This body of a robot-wrist compensation unit, 800 a year, sees 8 bar and coolant splashes; a 63 mm square plate lands on its underside with 950 N. From the plate's centre on that face, a piston 8 high, with 32×24×3 seal and 25 mm collar, strokes 8 mm on a 16 mm rod with 16×22×3.5 seal; 13.95×26.5 sleeves round 8 mm pillars at (±23.25, ±23.25) bring 2.3 N m each; 7.8 mm springs push at (25.5, 9) and its quarter turns; a 6.5 mm magnet post at (27, −11) rises to 18 beside two 4×22 switches. At z = 25 the cover, with 14.5 mm pockets 3 deep for the sleeves' ends, brings a 34×1.5 O-ring, M5 screws at (24.5, 9) and quarter turns, 3 mm dowels at ±(10, 25), and loose M6 heads, 10×4, on the axes at radius 25, dropping to 11.5 and keyed from below; M5 fittings with M3 nozzles enter at −x, a label at −y.

Cylinder and sleeve seats have to be parallel, so they are bored in one last clamping, after the block of 7075-T6 has been roughed from five sides. Hard anodising takes the wear, and the cylinder is honed after it.

The floor is 6.5 mm thick. The rod seal's seat is sunk 5 mm into it from the cylinder side, which leaves a 1.5 mm lip. At 8 bar the seal presses on that with 143 N, or 143 / (π x 22 x 1.5) = 1.4 MPa in shear. The piston's collar lands outside the seat, on full thickness.

The pockets for the M6 heads reach in to 19.75 mm from the axis and the O-ring's recess out to 18.5 mm, so 1.25 mm stands between them below their chamfers. A 33 mm mouth with a 30 degree lead takes the piston seal past the slanted air drilling. On +x the body stands out 4 mm for two C-slots, with at least 1.2 mm of wall to the magnet post's hole.

CAD program (CadQuery, mm):

```python
"""Housing."""

import math
import cadquery as cq

WIDTH = 63
CORNER_R = 7
LEDGE = 4  # the housing stands out on +x, for the switch slots
HOUSING_H = 25
COVER_H = 9
EDGE = 0.5  # chamfer on outer edges
SEAM = 0.2  # chamfer on each side of the cover's seam
LEAD_IN = 0.3  # chamfer at the mouths of seats and pockets
ANODISE = 0.03  # hard layer; half of it grows outward, so a diameter changes by this much
FLANGE_PCD = 50
LOW_HEAD_H = 4
FLANGE_SCREW_L = 16
FLANGE_TIP_DROP = 2.5  # a loose flange screw's tip lies this far under the robot face
HEAD_POCKET_D = 10.5
HEAD_POCKET_DEPTH = FLANGE_TIP_DROP + FLANGE_SCREW_L + LOW_HEAD_H - COVER_H
KEY_HOLE_D = 6
COVER_SCREW_AT = (24.5, 9)
COVER_THREAD = 5
COVER_TAP_DEPTH = 10
COVER_DRILL_DEPTH = 12.5
DOWEL_AT = (10, 25)
DOWEL_D = 3
DOWEL_IN = 6  # pressed this far into the housing, and trapped between two blind holes
DOWEL_GRIP = 0.01  # the housing's holes are reamed undersize; with the m6 pin, 0.015 tight
DOWEL_SPARE = 1
BORE_D = 32  # H8
BORE_FIT = 0.01  # the anodised bore is this far over, and is honed to Ra 0.4 and 32.02
BORE_CUT = BORE_D + BORE_FIT + ANODISE  # as bored, with room for the layer
FLOOR = 6.5
MOUTH_D = 33  # relief that takes the seal, 32.4 as it sits, clear past the air drilling
MOUTH_DEPTH = 3.4  # the honed bore runs on past the seal's groove when the plate is locked in
SEAL_LEAD = 30  # degrees, on edges that a seal passes
SEAL_SLOPE = math.tan(math.radians(SEAL_LEAD))
RUNNING_GAP = 0.25  # a side, round rod and head
ROD_D = 16
ROD_HOLE = ROD_D + 2 * RUNNING_GAP
ROD_SEAL_D = 22  # H8 seat, open to the cylinder; the seal's rubber-covered steel case is pressed straight in
ROD_SEAL_DEPTH = 5
ORING_ID = 34
ORING_CORD = 1.5
ORING_SEAT_D = ORING_ID + 2 * ORING_CORD
ORING_SEAT_DEPTH = 1.15
PORT_THREAD = 5
PORT_Y = 10
PORT_A_Z = 8
PORT_B_Z = 16
PORT_TAP_DEPTH = 6
PORT_DEPTH = 8.5
PASSAGE_A_L = 22  # from the side face; the nozzle's core hole runs on into the cylinder
PASSAGE_B_D = 1.5
PASSAGE_B_START = 13  # from the side face
PASSAGE_B_L = 12
PASSAGE_SLOPE = 54  # degrees, from behind port B's nozzle up to the bore's mouth
NOZZLE_THREAD = 3
NOZZLE_TAP_DEPTH = 4  # from the port's floor
NOZZLE_DRILL_DEPTH = 5.5
GUIDE_AT = (23.25, 23.25)
PILLAR_D = 8
PILLAR_HOLE = PILLAR_D + 2 * RUNNING_GAP  # in the housing; the grease closes this gap
SLEEVE_SEAT_D = 14  # H7
SLEEVE_SEAT_DEPTH = 24
SPRING_AT = (25.5, 9)
SPRING_POCKET_D = 8.5
SPRING_IN_HOUSING = 4
POST_AT = (27, -11)
POST_HOLE_D = 7
POST_HOLE_DEPTH = 19
SLOT_D = 4.2
SLOT_NECK = 3.2
SLOT_X = WIDTH / 2 + LEDGE - 2.3
SLOT_PITCH = 7
LABEL_L = 43
LABEL_H = 11
LABEL_RECESS = 0.4
PITCH = {2: 0.4, 3: 0.5, 5: 0.8, 6: 1}  # ISO metric coarse


def around(point, count=4):
    """The point, and its copies turned evenly about the unit's axis."""
    x, y = point
    turns = [2 * math.pi * k / count for k in range(count)]
    return [(x * math.cos(a) - y * math.sin(a), x * math.sin(a) + y * math.cos(a)) for a in turns]


FLANGE_HOLES = around((FLANGE_PCD / 2, 0))
COVER_SCREWS = around(COVER_SCREW_AT)
DOWELS = around(DOWEL_AT, 2)
GUIDES = around(GUIDE_AT)
SPRINGS = around(SPRING_AT)
SLOTS = [(SLOT_X, POST_AT[1] + side * SLOT_PITCH / 2) for side in (1, -1)]
PORT_A = cq.Vector(-WIDTH / 2, -PORT_Y, PORT_A_Z)
PORT_B = cq.Vector(-WIDTH / 2, PORT_Y, PORT_B_Z)
PORTS = [PORT_A, PORT_B]
NOZZLE_CORE = NOZZLE_THREAD - PITCH[NOZZLE_THREAD]
PASSAGE_END = PORT_B + cq.Vector(PASSAGE_B_START, 0, 0)
PASSAGE_WAY = (
    cq.Vector(-PASSAGE_END.x, -PASSAGE_END.y, 0).normalized()
    + cq.Vector(0, 0, math.tan(math.radians(PASSAGE_SLOPE)))
).normalized()


def turned(places, profile):
    """A round tool with that half profile, at each of the places."""
    tool = cq.Workplane("XZ").polyline(profile).close().revolve(360, (0, 0, 0), (0, 1, 0)).val()
    return places.eachpoint(lambda loc: tool.moved(loc), True)


def drill(places, d, depth):
    """Plain round holes, to be cut at each of the places."""
    return places.circle(d / 2).extrude(-depth)


def seat(places, d, depth, lead_in=LEAD_IN):
    """A flat-bottomed hole with a chamfered mouth, to be cut at each of the places."""
    r = d / 2
    return turned(places, [(0, 0), (r + lead_in, 0), (r, -lead_in), (r, -depth), (0, -depth)])


def tapped(places, d, depth, drill_depth):
    """A blind metric thread and its core hole, to be cut at each of the places."""
    r = d / 2
    core = (d - PITCH[d]) / 2
    return turned(
        places,
        [
            (0, 0),
            (r + SEAM, 0),
            (r, -SEAM),
            (r, -depth),
            (core, -depth),
            (core, -drill_depth),
            (0, -drill_depth),
        ],
    )


def from_above(points):
    """Places for holes that are drilled downward from the top face."""
    return cq.Workplane("XY", origin=(0, 0, HOUSING_H)).pushPoints(points)


def from_below(points):
    """Places for holes that are drilled upward."""
    underside = cq.Plane(origin=(0, 0, 0), xDir=(1, 0, 0), normal=(0, 0, -1))
    return cq.Workplane(underside).pushPoints([(x, -y) for x, y in points])


def in_ports(depth=0, ports=PORTS):
    """Places for holes that are drilled into the ports, that far from the side face."""
    side = cq.Plane(origin=(-WIDTH / 2 + depth, 0, 0), xDir=(0, 0, -1), normal=(-1, 0, 0))
    return cq.Workplane(side).pushPoints([(-port.z, -port.y) for port in ports])


housing = (
    cq.Workplane("XY")
    .moveTo(LEDGE / 2, 0)
    .rect(WIDTH + LEDGE, WIDTH)
    .extrude(HOUSING_H)
    .edges("|Z")
    .fillet(CORNER_R)
    .faces(">Z")
    .edges()
    .chamfer(SEAM)
    .faces("<Z")
    .edges()
    .chamfer(EDGE)
)

# the cylinder, from the rod's hole up to the O-ring's seat
oring_floor = HOUSING_H - ORING_SEAT_DEPTH
mouth_floor = HOUSING_H - MOUTH_DEPTH
bore = (
    cq.Workplane("XZ")
    .polyline(
        [
            (0, 0),
            (ROD_HOLE / 2 + LEAD_IN, 0),
            (ROD_HOLE / 2, LEAD_IN),
            (ROD_HOLE / 2, FLOOR - ROD_SEAL_DEPTH),
            (ROD_SEAL_D / 2, FLOOR - ROD_SEAL_DEPTH),
            (ROD_SEAL_D / 2, FLOOR - LEAD_IN),
            (ROD_SEAL_D / 2 + LEAD_IN, FLOOR),
            (BORE_CUT / 2, FLOOR),
            (BORE_CUT / 2, mouth_floor - (MOUTH_D - BORE_CUT) / 2 / SEAL_SLOPE),
            (MOUTH_D / 2, mouth_floor),
            (MOUTH_D / 2, oring_floor - LEAD_IN),
            (MOUTH_D / 2 + LEAD_IN, oring_floor),
            (ORING_SEAT_D / 2, oring_floor),
            (ORING_SEAT_D / 2, HOUSING_H - SEAM),
            (ORING_SEAT_D / 2 + SEAM, HOUSING_H),
            (0, HOUSING_H),
        ]
    )
    .close()
    .revolve(360, (0, 0, 0), (0, 1, 0))
)
housing = housing.cut(bore)

housing = (
    housing.cut(seat(from_above(GUIDES), SLEEVE_SEAT_D, SLEEVE_SEAT_DEPTH))
    .cut(seat(from_above(FLANGE_HOLES), HEAD_POCKET_D, HEAD_POCKET_DEPTH))
    .cut(drill(from_above(FLANGE_HOLES), KEY_HOLE_D, HOUSING_H))
    .cut(tapped(from_above(COVER_SCREWS), COVER_THREAD, COVER_TAP_DEPTH, COVER_DRILL_DEPTH))
    .cut(seat(from_above(DOWELS), DOWEL_D - DOWEL_GRIP, DOWEL_IN + DOWEL_SPARE))
)

housing = (
    housing.cut(seat(from_below(GUIDES), PILLAR_HOLE, HOUSING_H - SLEEVE_SEAT_DEPTH))
    .cut(seat(from_below(SPRINGS), SPRING_POCKET_D, SPRING_IN_HOUSING))
    .cut(seat(from_below([POST_AT]), POST_HOLE_D, POST_HOLE_DEPTH))
)

housing = (
    housing.cut(tapped(in_ports(), PORT_THREAD, PORT_TAP_DEPTH, PORT_DEPTH))
    .cut(drill(in_ports(PORT_DEPTH), NOZZLE_THREAD, NOZZLE_TAP_DEPTH))
    .cut(drill(in_ports(PORT_DEPTH, [PORT_B]), NOZZLE_CORE, NOZZLE_DRILL_DEPTH))
)

# port A's core hole, to the room under the piston
passage_a = cq.Workplane("YZ", origin=PORT_A.toTuple()).circle(NOZZLE_CORE / 2).extrude(PASSAGE_A_L)
# to the room over the piston
passage_b = (
    cq.Workplane(cq.Plane(origin=PASSAGE_END, xDir=None, normal=PASSAGE_WAY))
    .circle(PASSAGE_B_D / 2)
    .extrude(PASSAGE_B_L)
)
housing = housing.cut(passage_a).cut(passage_b)

# C-slots for 4 mm switches
slots = (
    cq.Sketch()
    .push(SLOTS)
    .circle(SLOT_D / 2)
    .reset()
    .push([(x + LEDGE / 2, y) for x, y in SLOTS])
    .rect(LEDGE, SLOT_NECK)
    .reset()
    .clean()
)
housing = housing.cut(cq.Workplane("XY").placeSketch(slots).extrude(HOUSING_H))

label = (
    cq.Workplane("XZ", origin=(0, -WIDTH / 2, HOUSING_H / 2))
    .slot2D(LABEL_L, LABEL_H)
    .extrude(-LABEL_RECESS)
)
housing = housing.cut(label)

result = housing
```
